The shaft of a drone's motor is held in its bearings by one M8 button-head screw in its lower end, and the screw needs something to pull on.

The shaft is 17 mm in diameter and ends 0.5 mm inside the lowest bearing. That bearing's inner ring runs from 17 to 22.8 mm in diameter, and the screw's head is 14 mm across. Everything here turns, inside a fixed hole of 25 mm. Your part has to press the inner ring toward the shaft's shoulder and hold against 600 N of rotor thrust. Damp air passes by. 300 a year.

The screw's head is smaller than the shaft, so it can't reach the bearing by itself. A washer has to bridge from 14 mm out to the inner ring, and since the shaft stops 0.5 mm short, all the clamping goes into the ring and none into the shaft's end.

Because it bridges a gap it must not dish, so I make it 3 mm thick. Rotor thrust alone shears it with 600 / (π x 17 x 3) = 4 MPa; the thickness is there for the screw's pull. The outside is 21 mm: enough to bear on most of the inner ring's face, short of the bearing's seal, and 2 mm clear of the fixed hole all round. The bore is 8.4 mm.

It is turned from 303 stainless bar, which cuts freely and needs no coating in damp air, and faced parallel in a second set-up.

CAD program (CadQuery, mm):

```python
"""Shaft washer."""

import cadquery as cq


def spun(points):
    """A body of revolution about z, from (radius, z) points."""
    return cq.Workplane("XZ").polyline(points).close().revolve(360, (0, 0), (0, 1))


bore = 8.4
d = 21
z0 = 0
z1 = 3
edge = 0.3

a, b = bore / 2, d / 2

result = spun([(a, z0 + edge), (a + edge, z0), (b - edge, z0), (b, z0 + edge), (b, z1 - edge), (b - edge, z1), (a + edge, z1), (a, z1 - edge)])
```
